A robot's upper arm ends in two fork tines. Each has a pocket in its outer face with screw heads in it, and one has moving cables too; this cover closes it. x runs along the arm from the shoulder axis; the elbow axis is at x = 455.
- The pocket's mouth is a teardrop: radius 48 about x = 455 and 34.5 about x = 316.
- The flat round it has a radius of 60 about x = 455, is ±49 high at x = 320 and ends at about x = 269.
- M3 threads, 6 deep, at (443, ±53), (384, ±47) and (326, ±41.5).
- Cables stand up to 14 mm out of the face.
- One cover should fit both tines.
- It sees knocks by hand, no other load; indoors, dry, warm.
- 200 a year.

With 200 a year and no load, a mould wouldn't pay, so the cover is printed in ABS. It stands on its rim, with supports inside.

The outline is a teardrop like the pocket's: radius 59 about the elbow axis and 46 at the other end. That covers the mouth and stays on the flat. It is symmetrical about the arm's middle line, so the same piece fits left and right.

It is 19 mm high with a 2.4 mm wall, which leaves 16.6 mm inside for cables that need 14. The top edge has a 14 mm radius, so nothing catches on it.

The six screws sit in scallops in the flanks. Their heads bear on 4.8 mm of solid plastic near the face, so M3 × 10 screws are long enough and don't squeeze the dome. It seats dry, without a gasket.

CAD program (CadQuery, mm):

```python
"""Tine cover."""

import math
import cadquery as cq

UPPER_ARM = 455


def teardrop(big, small, inset=0):
    """A face round two circles (u, v, radius)."""
    (ax, ay, ra), (bx, by, rb) = big, small
    lean = (ra - rb) / (ax - bx)
    rise = math.sqrt(1 - lean * lean)
    ra, rb = ra - inset, rb - inset
    return (
        cq.Workplane("XY")
        .moveTo(ax - ra * lean, ay + ra * rise)
        .threePointArc((ax + ra, ay), (ax - ra * lean, ay - ra * rise))
        .lineTo(bx - rb * lean, by - rb * rise)
        .threePointArc((bx - rb, by), (bx - rb * lean, by + rb * rise))
        .close()
    )


COVER_WALL, COVER_FOOT = 2.4, 4.8


def cover_shell(big, small, high, radius, screws):
    """A domed cover on z = 0, with its screws in scallops of its flanks. It seats dry, without a gasket"""
    outer = teardrop(big, small).extrude(high).faces(">Z").edges().fillet(radius)
    room = (
        teardrop(big, small, inset=COVER_WALL)
        .extrude(high - COVER_WALL)
        .faces(">Z")
        .edges()
        .fillet(radius - COVER_WALL)
    )

    # each scallop opens square to the straight flank beside its screw
    lean = (big[2] - small[2]) / (big[0] - small[0])
    rise = math.sqrt(1 - lean * lean)

    def scallop(u, v, r, z):
        outward = (-lean, math.copysign(rise, v), 0)
        return (
            cq.Workplane(cq.Plane(origin=(u, v, z), xDir=outward, normal=(0, 0, 1)))
            .moveTo(0, r)
            .threePointArc((-r, 0), (0, -r))
            .lineTo(16, -r)
            .lineTo(16, r)
            .close()
            .extrude(high)
        )

    for u, v in screws:
        room = room.cut(scallop(u, v, 4.8, 0))
    body = outer.cut(room)
    for u, v in screws:
        body = body.cut(scallop(u, v, 3.1, COVER_FOOT))
    return body.cut(cq.Workplane("XY").pushPoints(screws).circle(3.5 / 2).extrude(high))


TINE_COVER = dict(big=(UPPER_ARM, 0, 59), small=(316, 0, 46), high=19, radius=14)
TINE_SCREWS = [(x, side * z) for x, z in ((443, 53), (384, 47), (326, 41.5)) for side in (-1, 1)]

result = cover_shell(**TINE_COVER, screws=TINE_SCREWS)
```
